- Job: upper half of a small toy car's body. It covers the drive, guides a push dome and holds a plug-in lure.
- Datum: middle of the wheel axle; x along it, y to the back, z up.
- Lower half: bears on it at z = 0.2. Its body runs from y = -23.5 to 38.5 and is up to 49.6 wide. Its lip is 0.95 wide, set in 1.1, and ends at z = 1.2. So does a tongue behind the nose panel, 34 wide and 0.7 thick, from y = -20.2 to -19.5.
- Its 2 mm screws rise 5 mm past joints at (±27.3, -5.8, 0) and (±16, 29, 7).
- Dome: 16.3 across at (0, 19.3); its 19 mm flange stops upward at z = 14.
- Lure plug: 8.4 x 3.2 with a key 1.8 x 1 on top, centred at z = 8. Its barbs catch at y = 36.65. Pull 20 N.
- Axle bearings: 5.2 across, ending at x = ±27.4. Turning hubs, 4.9 across, lie beyond.
- Tyres: inner sides at x = ±28, open 39.6 across. Inside them the wheels' bosses begin at x = ±33.8.
- Gear unit: to be held down at x = ±15.9.
- Indoor use, claws and hair. 100,000 a year.

The shell has to look clean outside and locate five neighbours inside, so I mould it in ABS with 1.5 mm walls. The mould opens up and down, and the flanks lean 2.5 degrees to release. The sunk nose panel needs a slide, and the lure's slot a side core.

The roof dips to z = 15.5 round the dome, which puts its underside at 14, where the flange stops. The 16.75 mm hole leaves the dome about 0.2 mm of play all round.

The lure's slot is 8.6 x 3.4 mm with a keyway. A second wall at y = 31.8 has the same slot, so the plug is guided at two places and can hardly rock. Cheeks tie that wall to the back.

Half collars reach out to x = 31 round the hubs with a 0.4 mm gap, which leaves hair little way in. Ribs at x = ±15.9 are cut to the gear unit's outline and hold it down. The screws cut into 1.6 mm pilot holes.

A rib thicker than about 0.9 mm at its root, 60% of the wall, leaves a sink mark on the roof. Ribs 0.9 mm thick at their tips would grow past that with their draft: to 1.1 mm at the gear unit and beside the rear screw bosses, and to 1.2 at the lure's cheeks. A second wall of 1.2 mm would reach 1.5. So I set all these ribs to 0.9 mm at most at the roof, and they thin to 0.6 or 0.7 at their tips, where the mould needs vents.

The second wall reaches down to z = 3 to make up for this. The strip under its slot is 0.6 mm thick and 3.3 deep, and in bending 0.6 x 3.3² = 6.5 beats the 1.2 x 1.9² = 4.3 of a thicker wall that ends at z = 4.4.

The rear pilot holes go up to z = 17, as bosses that are solid from z = 15 would sink more. The bosses' own walls are still 1.7 mm thick there, so the outside gets a fine spark texture, Ra 1.6 µm, to hide their marks, and the first mouldings must show that it does. I ask the lower half's designer for the same texture, to match.

CAD program (CadQuery, mm):

```python
"""Upper shell."""

import math
import cadquery as cq


def tan(degrees):
    return math.tan(math.radians(degrees))


def polar(radius, angle, about=(0, 0)):
    return about[0] + radius * math.cos(math.radians(angle)), about[1] + radius * math.sin(math.radians(angle))


SIDES = (1, -1)  # left, right
DRAFT = 0.6  # ribs, bosses and bores
PLAY = 0.1
WALL = 1.5
RIB = 0.9
ROOF_UNDER_Z = 19  # the roof's underside, where it is highest over a rib
NOSE_Y, BACK_Y = -23.5, 38.5
BODY_ROWS = [  # y, half width, top, belly
    (NOSE_Y, 24.0, 19.6, 15.7),
    (-15, 24.5, 19.8, 16.9),
    (-5, 24.8, 20.1, 17.4),
    (6, 24.7, 20.4, 17.5),
    (18, 23.9, 20.7, 17.5),
    (29, 22.8, 21.0, 17.3),
    (BACK_Y, 21.8, 21.2, 17.0),
]
SHOULDER_R = {1: 13.8, -1: 14.5}  # upper and lower shell
SHOULDER_FULLNESS = 2.45  # 2 would be a circle
BACK_R = 9.5
FLANK_LEAN, BACK_LEAN = 2.5, 1.5
RIM_W, RIM_OUTER_R, RIM_INNER_R, RIM_DRAFT = 4.1, 2.0, 1.5, 5
PANEL_Y, PANEL_R = -21, 0.9
SEAM_GAP = 0.2
LIP_INSET = 1.1
LIP_H = 1.2
LIP_START_Y = -13
LIP_END_X = 14
COLLAR_D, COLLAR_X = 19, 31
COLLAR_BLOCKS = {1: (25.3, -3.8), -1: (24.2, -2.8)}  # the corner of each collar that takes its screw
SEAT_WALL_X, SEAT_WALL_T, HUB_ROOM_D = 26.8, 1.1, 5.7  # in each collar: the wall that seats the bearing, and the hole round the hub
NOSE_LIP_W, NOSE_LIP_X = 0.7, 17  # keeps the two halves of the panel flush
SHELL_SCREW = 2
FRONT_SCREW, REAR_SCREW = (27.3, -5.8), (16, 29)
REAR_JOINT_Z = 7  # where the rear bosses meet
FRONT_PILOT_Z, REAR_PILOT_Z = 5.5, 17  # the rear ones run on past the screws, so that the bosses sink less
SHELL_BOSS_D = 4.6
DISH_Z, DISH_EDGE_R = 15.5, 2.5
DISH_ROWS = [  # height over the floor, width, length, corner radius
    (0, 24.5, 18.2, 8.6),
    (0.6, 27.5, 19.4, 9.0),
    (1.8, 30.4, 20.4, 9.4),
    (3.6, 33.0, 21.4, 9.8),
    (7.5, 37.0, 23.2, 10.5),
]
DOME_Y = 19.3
DOME_D = 16.2
DOME_PLAY = 0.2
TAIL_Y, TAIL_Z = 39.6, 8  # its root
TAIL_WEB_Y, TAIL_WEB_W = 31.8, 14
PLUG_H = 3.2
PLUG_HALF = 4.2
PLUG_KEY_W = 1.8
PLUG_KEY_H = 1
PLUG_FLANGE_T = 1.2
MODULE = 0.4
SHIFT = 0.3
CENTRE_PLAY = 0.05
PINION_TOOTH, WHEEL_TOOTH = (0.95, 1.4), (1.1, 1.2)  # tip and root, in modules: they stay in mesh with all play taken up
STAGES = ((9, 27), (9, 27), (11, 28))  # pinion and wheel, from the motor on
CENTRES = [MODULE * (a + b) / 2 + CENTRE_PLAY for a, b in STAGES]
STAGE_ANGLES = (220, 212, 100)  # from each wheel toward its pinion
AXLE_AT = (0, 0)
SECOND_AT = polar(CENTRES[2], STAGE_ANGLES[2])
FIRST_AT = polar(CENTRES[1], STAGE_ANGLES[1], SECOND_AT)
MOTOR_AT = polar(CENTRES[0], STAGE_ANGLES[0], FIRST_AT)
MOTOR_D = 12
MOTOR_FLATS = 10
MOTOR_TURN = STAGE_ANGLES[0] - 180  # a flat faces the first gear, and the motor drops in square to their line of centres
CASE_X = 19.2
CASE_WALL = 0.9
CASE_FRONT_Y = -19.1
GEAR_ROOM = 0.3
POCKET_WALL = 1
CLAMP_AT = (2.9, 7.6)
CASE_SCREWS = ((6.7, 4.6), polar(CLAMP_AT[1], MOTOR_TURN + 90, polar(CLAMP_AT[0], MOTOR_TURN, MOTOR_AT)))  # into the case, and into the clamp
CASE_PEGS = ((-6.3, -5.1), (-8.1, 11.8))
SCREW_LUG_D = 3.9
PEG_LUG_D = 3.4
BEARING_D = 5.8
BEARING_SEAT_D = 5.2
BEARING_X = 27.4
CRADLE_X = {1: 15.9, -1: 19.75}  # the upper shell's cradles bear on the case, the lower shell's on its lids


def between(rows, at):
    """The row at that value of the first column, on a smooth curve through the given rows."""
    k = min(max(sum(r[0] <= at for r in rows) - 1, 0), len(rows) - 2)
    before, a, b, after = rows[max(k - 1, 0)], rows[k], rows[k + 1], rows[min(k + 2, len(rows) - 1)]
    step = b[0] - a[0]
    t = (at - a[0]) / step
    return [(1 + 2 * t) * (1 - t) ** 2 * a[i] + t * t * (3 - 2 * t) * b[i]
            + step * t * (1 - t) * ((1 - t) * (b[i] - before[i]) / (b[0] - before[0]) - t * (after[i] - a[i]) / (after[0] - a[0]))
            for i in range(1, len(a))]


def resample(points, count):
    """Points at even steps along a polyline."""
    run = [0]
    for a, b in zip(points, points[1:]):
        run.append(run[-1] + (b - a).Length)
    spots = []
    for k in range(1, count):
        s = run[-1] * k / count
        i = sum(r <= s for r in run) - 1
        spots.append(points[i] + (points[i + 1] - points[i]) * ((s - run[i]) / (run[i + 1] - run[i])))
    return [points[0], *spots, points[-1]]


def section(side, y, inset, lean=0.0, past=0.0):
    """Half of the body's outline at y, set in by inset: leaning flanks, full shoulders, a flat top. It starts past beyond the seam."""
    half, top, belly = between(BODY_ROWS, y)
    half, high, r = half - inset, (top if side > 0 else belly) - inset, max(SHOULDER_R[side] - 1.2 * inset, 1.5)
    turns = [k * math.pi / 120 for k in range(61)]
    right = [(half, -past), *((half - r + r * math.cos(t) ** (2 / SHOULDER_FULLNESS), high - r + r * math.sin(t) ** (2 / SHOULDER_FULLNESS)) for t in turns)]
    right = [(x - tan(FLANK_LEAN) * z, z) for x, z in right]
    points = resample([cq.Vector(x, y + tan(lean) * z, side * z) for x, z in right + [(-x, z) for x, z in right[::-1]]], 30)
    ways = [points[1] - points[0], points[-1] - points[-2]]
    return cq.Wire.assembleEdges([
        cq.Edge.makeSpline(points, tangents=ways, parameters=list(range(len(points))), scale=False),
        cq.Edge.makeLine(points[-1], points[0]),
    ])


def stations(inset, front):
    """(y, inset) at even steps from the front, round the back's radius."""
    r = BACK_R - inset
    line = [cq.Vector(front, inset), *(cq.Vector(BACK_Y - BACK_R + r * math.sin(k * math.pi / 80), BACK_R - r * math.cos(k * math.pi / 80)) for k in range(39))]
    return [(p.x, p.y) for p in resample(line, 32)]


def skin(side, inset=0.0, past=0.0):
    """Half of the body as a solid; with an inset, the room inside it."""
    front, front_lean = (PANEL_Y + inset, 1) if inset else (NOSE_Y, 0)
    rows = stations(inset, front)
    wires = [section(side, y, i, front_lean - (front_lean + BACK_LEAN) * (y - front) / (rows[-1][0] - front), past) for y, i in rows]
    return cq.Workplane(obj=cq.Solid.makeLoft(wires))


def seam_outline(inset):
    """The body's plan at the seam, set in by inset."""
    right = [(between(BODY_ROWS, y)[0] - i, y) for y, i in stations(inset, PANEL_Y + inset)]
    left = [(-x, y) for x, y in right]
    return (
        cq.Workplane("XY")
        .moveTo(*right[0])
        .spline(right[1:], includeCurrent=True)
        .lineTo(*left[-1])
        .spline(left[::-1][1:], includeCurrent=True)
        .close()
    )


def dish(grow=0.0):
    """The oval hollow round the dome; grown, the bulge that it makes inside the shell."""
    wires = []
    for high, width, length, r in DISH_ROWS:
        out = grow * min(0.3 + high / 2.5, 1.05)
        w, h, c = width / 2 + 1.15 * out, length / 2 + out, r + out
        corner = [(w - c + c * math.cos(k * math.pi / 40), h - c + c * math.sin(k * math.pi / 40)) for k in range(21)]
        ring = [(0, -h), *((x, -y) for x, y in corner[::-1]), *corner, *((-x, y) for x, y in corner[::-1]), *((-x, -y) for x, y in corner), (0, -h)]
        z = DISH_Z + high - grow * max(1 - high / 6, 0)
        points = resample([cq.Vector(x, DOME_Y + y, z) for x, y in ring], 32)[:-1]
        wires.append(cq.Wire.assembleEdges([cq.Edge.makeSpline(points, periodic=True, parameters=list(range(33)))]))
    return cq.Workplane(obj=cq.Solid.makeLoft(wires))


def pin(plane, d, length, draft):
    """A round pin that stands on a plane."""
    if draft:
        solid = cq.Solid.makeCone(d / 2, d / 2 - length * tan(draft), length)
    else:
        solid = cq.Solid.makeCylinder(d / 2, length)
    return cq.Workplane(obj=solid.moved(cq.Location(plane)))


def along_x(at, d, start, end, draft=0.0):
    """A round pin along x through (y, z): d across at its start, it narrows by the draft toward its end."""
    way = 1 if end > start else -1
    return pin(cq.Plane(origin=(start, *at), xDir=(0, 1, 0), normal=(way, 0, 0)), d, abs(end - start), draft)


def along_z(at, d, start, end, draft=0.0):
    """The same along z, through (x, y)."""
    way = 1 if end > start else -1
    return pin(cq.Plane(origin=(*at, start), xDir=(1, 0, 0), normal=(0, 0, way)), d, abs(end - start), draft)


def collar(side, inset=0.0, past=0.0):
    """Half of the two collars, as one bar across the body."""
    r, x = COLLAR_D / 2 - inset, COLLAR_X - inset
    start, end = polar(r, 4), polar(r, 176)
    foot = start[0] + (start[1] + past) * tan(4)
    ends = [(s * (x - z * tan(1)), side * z) for s, z in ((1, -3), (1, 12), (-1, 12), (-1, -3))]
    bar = (
        cq.Workplane("YZ")
        .moveTo(start[0], side * start[1])
        .threePointArc((0, side * r), (end[0], side * end[1]))
        .lineTo(-foot, -side * past)
        .lineTo(foot, -side * past)
        .close()
        .extrude(x + 1, both=True)
        .intersect(cq.Workplane("XZ").polyline(ends).close().extrude(COLLAR_D, both=True))
    )
    if not inset:
        bar = bar.edges().filter(lambda e: abs(e.Center().x) > x - 1 and abs(e.Center().z) > 0.1).fillet(1)
    return bar


def outside(side):
    """Half of the body with its rim, sunk panel, collars and dish."""
    deep = PANEL_Y - NOSE_Y
    rims = [section(side, NOSE_Y, RIM_W + y * tan(RIM_DRAFT), past=1).moved(cq.Location((0, y, 0))) for y in (-1, deep)]
    half = skin(side).cut(cq.Workplane(obj=cq.Solid.makeLoft(rims)))
    crest = [e for e in half.edges().vals() if abs(e.Center().y - NOSE_Y) < 0.01 and e.Length() > 20]
    half = half.newObject([max(crest, key=lambda e: e.Length())]).fillet(RIM_OUTER_R)
    crest = [e for e in half.edges().vals() if abs(e.Center().y - NOSE_Y) < 0.01 and e.Length() > 20]
    half = half.newObject([min(crest, key=lambda e: e.Length())]).fillet(RIM_INNER_R)
    half = half.edges().filter(lambda e: abs(e.Center().y - PANEL_Y) < 0.01 and abs(e.Center().z) > 5).fillet(PANEL_R)
    if side > 0:
        half = half.cut(dish())
        half = half.edges().filter(lambda e: e.BoundingBox().zmin > DISH_Z + 2 and e.BoundingBox().xlen > 5).fillet(DISH_EDGE_R)
    return half.union(collar(side))


def rib(start, end, z_tip, z_root, thick=RIB, draft=DRAFT):
    """A straight rib between two points (x, y), drafted from its tip to its root."""
    a, b = cq.Vector(*start), cq.Vector(*end)
    length = (b - a).Length
    grow = 2 * abs(z_root - z_tip) * tan(draft)
    return (
        cq.Workplane(cq.Plane(origin=(a + b) * 0.5 + cq.Vector(0, 0, z_tip), xDir=b - a, normal=(0, 0, 1)))
        .rect(length, thick)
        .workplane(offset=z_root - z_tip)
        .rect(length + grow, thick + grow)
        .loft(ruled=True)
    )


def roof_rib(start, end, z_tip, z_root):
    """A rib that hangs from the roof, and is no thicker there than RIB, against sink marks."""
    return rib(start, end, z_tip, z_root, RIB - 2 * (ROOF_UNDER_Z - z_tip) * tan(DRAFT))


def both_sides(at):
    return [(s * at[0], at[1]) for s in SIDES]


def mid_wall(side):
    """The room inside the body and a little of its wall, where ribs and bosses end."""
    solid = skin(side, 0.8 * WALL, 12)
    return solid.cut(dish(0.8 * WALL)) if side > 0 else solid


def collar_room(side):
    """The hollow of the collars; each has a wall that seats the axle's bearing, and a corner for its screw."""
    room = collar(side, WALL, 2)
    x, y = COLLAR_BLOCKS[side][0] + 5, COLLAR_BLOCKS[side][1] - 5
    for s in SIDES:
        room = room.cut(rib((s * x - 5, y), (s * x + 5, y), -3 * side, 10 * side, 10))
        room = room.cut(rib((s * SEAT_WALL_X, -COLLAR_D / 2), (s * SEAT_WALL_X, COLLAR_D / 2), -3 * side, 10 * side, SEAT_WALL_T - 0.1))
    return room


def axle_room():
    """Through both collars: the seats of the bearings, and the holes in which the wheels' hubs turn."""
    room = along_x(AXLE_AT, BEARING_SEAT_D + PLAY, -COLLAR_X, COLLAR_X)
    room = room.union(along_x(AXLE_AT, BEARING_D + 0.4, 0.65 * SEAT_WALL_T - SEAT_WALL_X, SEAT_WALL_X - 0.65 * SEAT_WALL_T))
    for s in SIDES:
        room = room.union(along_x(AXLE_AT, HUB_ROOM_D, s * (BEARING_X + PLAY), s * (COLLAR_X + 2)))
    return room


def drive_seat(side):
    """The room that the drive unit takes in a shell's two cradles."""
    left = case_outside(CRADLE_X[side] - 2, CRADLE_X[side] + 2, PLAY / 2)
    return left.union(left.mirror("YZ"))


def flanks(grow=0.0):
    """Where the lip runs: along both sides and round the back's corners."""
    zone = cq.Workplane("XY")
    for s in SIDES:
        x = s * (LIP_END_X + 10)
        zone = zone.union(rib((x, LIP_START_Y - grow), (x, BACK_Y + 5), 2 * LIP_H, -12, 20 + 2 * grow, 1))
    return zone


def nose_lip(grow=0.0):
    """The tongue along the panel's seam; it is the inner half of the wall."""
    y = PANEL_Y + WALL - NOSE_LIP_W + 1
    return rib((-NOSE_LIP_X - 2 * grow, y), (NOSE_LIP_X + 2 * grow, y), LIP_H + 2 * grow, 0, 2 + 2 * grow)


TAIL_SEAT_Y = TAIL_Y - PLUG_FLANGE_T


def tail_socket(end):
    """A slot through the back and the web behind it, with a keyway on top and a flared mouth."""
    def outline(y, grow):
        x, z, key, top = PLUG_HALF + grow, PLUG_H / 2 + grow, PLUG_KEY_W / 2 + grow, PLUG_H / 2 + PLUG_KEY_H + grow
        right = [(x, -z), (x, z), (key, z), (key, top)]
        return cq.Wire.makePolygon([cq.Vector(u, y, TAIL_Z + v) for u, v in right + [(-u, v) for u, v in right[::-1]]], close=True)
    rows = ((TAIL_WEB_Y - 1, PLAY), (TAIL_SEAT_Y - 0.6, PLAY), (TAIL_SEAT_Y, PLAY + 0.4), (end, PLAY + 0.4))
    return cq.Workplane(obj=cq.Solid.makeLoft([outline(*row) for row in rows], True))


def tip_radius(teeth):
    return MODULE * (teeth / 2 + (PINION_TOOTH[0] + SHIFT if teeth < 17 else WHEEL_TOOTH[0] - SHIFT))


GEAR_WELLS = [(at, 2 * (tip_radius(wheel) + GEAR_ROOM)) for at, (_, wheel) in zip((FIRST_AT, SECOND_AT, AXLE_AT), STAGES)]  # at the mouth


def can_along_x(grow, start, end):
    """The can's section, grown, where the motor lies; it narrows by the draft from start to end."""
    across = cq.Plane(origin=(start, *MOTOR_AT), xDir=(0, *polar(1, MOTOR_TURN)), normal=(1, 0, 0))
    flats = rib((0, -MOTOR_D), (0, MOTOR_D), end - start, 0, MOTOR_FLATS + 2 * (grow - (end - start) * tan(DRAFT)))
    flats = cq.Workplane(obj=flats.val().moved(cq.Location(across)))
    return along_x(MOTOR_AT, MOTOR_D + 2 * grow, start, end, DRAFT).intersect(flats)


def case_outside(start, end, play=0.0):
    """The case's outline from start to end: a lobe round each wheel and the motor, and a lug in each corner between them."""
    rounds = [(at, d + 2 * CASE_WALL) for at, d in GEAR_WELLS] + [(at, SCREW_LUG_D) for at in CASE_SCREWS] + [(at, PEG_LUG_D) for at in CASE_PEGS]
    rounds.append((polar(PEG_LUG_D / 2, 90, CASE_PEGS[0]), PEG_LUG_D))  # fills the corner over the lower lug
    lobes = can_along_x(PLAY + POCKET_WALL + play + (CASE_X - start) * tan(DRAFT), start, end)
    lobes = lobes.cut(cq.Workplane("XY", origin=(0, CASE_FRONT_Y - play - 5, 0)).box(100, 5, 20, centered=(True, False, True)))
    for at, d in rounds:
        lobes = lobes.union(along_x(at, d + 2 * (play + (CASE_X - start) * tan(DRAFT)), start, end, DRAFT))
    return lobes


shell = (
    outside(1)
    .cut(cq.Workplane("XY", origin=(0, 0, SEAM_GAP - 2)).box(100, 100, 2, centered=(True, True, False)))
    .cut(skin(1, WALL, 2).cut(dish(WALL)))
    .cut(collar_room(1))
    .cut(seam_outline(LIP_INSET - PLAY).extrude(LIP_H + 2 * PLAY).intersect(flanks(2 * PLAY)))
    .cut(nose_lip(PLAY))
)

roof = 22
fittings = cq.Workplane("XY")
for s in SIDES:  # these hold the gear case down
    fittings = fittings.union(roof_rib((s * CRADLE_X[1], NOSE_Y), (s * CRADLE_X[1], FIRST_AT[0] - 2.8), CASE_SCREWS[1][1] + 1.4, roof))
fittings = fittings.cut(drive_seat(1))
for x, y in both_sides(REAR_SCREW):
    fittings = fittings.union(along_z((x, y), SHELL_BOSS_D, REAR_JOINT_Z, roof, -DRAFT))
    fittings = fittings.union(roof_rib((x * 1.1, y), (x * 1.5, y), REAR_JOINT_Z + 0.5, roof))
tip = TAIL_Z - PLUG_H / 2 - 3.4  # deep under the slot, as the wall is thin there
fittings = fittings.union(roof_rib((-TAIL_WEB_W / 2, TAIL_WEB_Y), (TAIL_WEB_W / 2, TAIL_WEB_Y), tip, roof))  # inner wall of the tail's socket
for x, y in both_sides((TAIL_WEB_W / 2 - RIB, TAIL_WEB_Y)):  # cheeks that tie it to the back
    fittings = fittings.union(roof_rib((x, y), (x, BACK_Y), tip + 0.5, roof))
shell = shell.union(fittings.intersect(mid_wall(1)))

for at in both_sides(FRONT_SCREW):
    shell = shell.union(along_z(at, SHELL_BOSS_D - 1, 0, 1))
    shell = shell.cut(along_z(at, 0.8 * SHELL_SCREW, 0, FRONT_PILOT_Z, DRAFT))
for at in both_sides(REAR_SCREW):
    shell = shell.cut(along_z(at, 0.8 * SHELL_SCREW, REAR_JOINT_Z, REAR_PILOT_Z, DRAFT))
shell = (
    shell.cut(axle_room())
    .cut(along_z((0, DOME_Y), DOME_D + 2 * DOME_PLAY + 0.15, DISH_Z - WALL - 1, DISH_Z + 1))
    .cut(tail_socket(BACK_Y + 1))
)

result = shell
```
